Two of these keep a ball-screw piston from turning in its barrel, so 1,000 are needed a year. Each sits in a piston pocket 52 mm long and 8 mm wide with 3 mm corner radii, its floor 15.5 mm off the axis, and slides in an anodised aluminium groove as extruded, nominally 8.3 mm wide and reaching 21.4 mm off the axis; the barrel's bore is 38 mm. From the pocket's middle, an M2.5 thread lies 12 mm forward and a grease supply hole 1.5 mm forward. Each carries 153 N sideways in continuous work and about 460 N at the peak, at 100 mm/s, and may be warm.

The groove is not machined, so the block must slide in whatever width the extrusion gives. Acetal slides well on anodised aluminium. The block is milled from strip, with both flanks cut from one zero.

It is 7.96 mm wide. The 0.34 mm of play leaves room for a narrow groove and for swelling when warm, and lets the piston turn by about half a degree each way.

Its height of 5.6 mm brings the top to 21.1 mm off the axis, 0.3 mm short of the groove's floor. About 2.2 mm of flank over 46 mm of straight length bears: 153 / 101 = 1.5 MPa, and under 5 at the peak.

The screw's head is sunk 2.8 mm, below the sliding face. A 1.5 mm hole brings grease through to the groove.

CAD program (build123d, mm):

```python
"""Guide block."""

from build123d import *

EDGE = 0.3
CLEAR = {2: 2.4, 2.5: 2.8, 3: 3.4, 4: 4.5, 5: 5.5, 6: 6.6}
SINK = {2: 4, 2.5: 5, 3: 6.5, 4: 8, 5: 9, 6: 11}  # counterbores for ISO 4762 heads
NUT_L = 45
NUT_OIL_AT = 38
LOCK_RING_L = 7
PISTON_ROOM_L = 7
GUIDE_W = 8
GUIDE_L = 52
GUIDE_H = 5.6
GUIDE_R = 3
GUIDE_AT = 43.5
GUIDE_SINK, GUIDE_OIL_D, GUIDE_PLAY, GUIDE_END_PLAY = 2.8, 1.5, 0.04, 0.3
NUT_SUNK = LOCK_RING_L
NUT_SEAT = NUT_SUNK + NUT_L
OIL_AT = NUT_SUNK + NUT_OIL_AT
GUIDE_SCREW_AT = NUT_SEAT + PISTON_ROOM_L / 2


def guide_outline():
    with BuildSketch() as outline:
        RectangleRounded(GUIDE_L - GUIDE_END_PLAY, GUIDE_W - GUIDE_PLAY, GUIDE_R)
    return outline.sketch


with BuildPart() as block:
    extrude(guide_outline(), GUIDE_H)
    chamfer(block.edges().group_by(Axis.Z)[-1], EDGE)
    with Locations((GUIDE_SCREW_AT - GUIDE_AT, 0, GUIDE_H)):
        CounterBoreHole(CLEAR[2.5] / 2, SINK[2.5] / 2, GUIDE_SINK)
    with Locations((OIL_AT - GUIDE_AT, 0, GUIDE_H)):
        Hole(GUIDE_OIL_D / 2)

result = block.part
```
